Welding current at about 100 V must not pass from a robot's torch into its wrist, so this part separates the steel tool flange from the torch's collision sensor. The flange is 63 mm across, with four M6 threads on a 50 mm circle at 45° and a 6 mm pin standing 6 mm proud, 25 mm from the centre and midway between two of them; the sensor has a 72 mm foot 7 mm thick, a 20 mm spigot 3 mm long, four M4 screw holes on a 64 mm circle at 0° and every 90°, and a 4 mm dowel hole 24 mm from the centre, opposite the pin. Sensor and torch weigh about 2 kg and bend the joint with up to 10 N·m in motion, in spatter and dust; 1,000 are needed a year.

No screw may join flange and sensor directly, so each is fastened to the disc on its own. I turn it from phenolic laminate, which insulates, takes threads and stands the heat near a torch.

It is 74 mm across and 14 mm thick. A lip 3 mm deep fits over the flange's rim with 0.05 mm of play all round and centres the disc. A 20 mm bore centres the sensor.

Four M6 screws go to the flange. Their heads lie in 8 mm counterbores, and low heads on washers leave 3 mm of air below the sensor. The M4 threads for the sensor are blind: the screws go 9 mm in and end 5 mm short of the flange, and 1.5 mm of laminate remains under the drilled holes.

At 10 N·m a sensor screw pulls with roughly 10 / 0.064 = 160 N, little for 9 mm of thread. Flange pin and sensor dowel have their own holes, so the torch returns to the same angle.

CAD program (OpenSCAD, mm):

```openscad
// Insulator. Keeps the welding current out of the wrist.

$fn = 96;
eps = 0.01;

M4_PITCH = 0.7;
M6_CLEAR = 6.6;
TOOL_PCD = 50;  // ISO 9409-1-50-4-M6
INSULATOR_THICK = 14;
SENSOR_PCD = 64;
SENSOR_PIN = [0, 24];  // in its foot
POINT = tan(20);
TOOL_PIN = [0, -TOOL_PCD / 2];

INSULATOR = [
    [10, 0], [31.55, 0], [31.55, -2.5], [32.05, -3], [36.5, -3], [37, -2.5],
    [37, INSULATOR_THICK - 0.5], [36.5, INSULATOR_THICK],
    [10.5, INSULATOR_THICK], [10, INSULATOR_THICK - 0.5]
];

module ring(pcd, count, start = 0) {
    for (k = [0 : count - 1])
        rotate(start + 360 * k / count)
            translate([pcd / 2, 0, 0])
                children();
}

// A blind hole down from z = 0, with the drill that goes first reaching deeper.
module blind_hole(d, depth, drill_d, drill_depth) {
    rotate_extrude()
        polygon([
            [0, -drill_depth - POINT * drill_d / 2],
            [drill_d / 2, -drill_depth],
            [drill_d / 2, -depth],
            [d / 2, -depth],
            [d / 2, eps],
            [0, eps]
        ]);
}

module tapped(d, depth, pitch) {
    blind_hole(d, depth, d - pitch, depth + 2 * pitch);
}

module reamed(d, depth) {
    blind_hole(d, depth, d - 0.2, depth + 1);
}

difference() {
    rotate_extrude($fn = 192)
        polygon(INSULATOR);

    // screw heads
    ring(TOOL_PCD, 4, 45)
        translate([0, 0, INSULATOR_THICK - 8])
            cylinder(d = 13, h = 8 + eps);

    // to the flange
    ring(TOOL_PCD, 4, 45)
        translate([0, 0, -1])
            cylinder(d = M6_CLEAR, h = 7 + eps);

    // tool pin
    translate([TOOL_PIN[0], TOOL_PIN[1], -1])
        cylinder(d = 6.1, h = INSULATOR_THICK + 2);

    // sensor
    translate([0, 0, INSULATOR_THICK])
        ring(SENSOR_PCD, 4)
            tapped(4, 10.5, M4_PITCH);

    // dowel to the sensor
    translate([SENSOR_PIN[0], SENSOR_PIN[1], INSULATOR_THICK])
        reamed(4, 6);
}
```
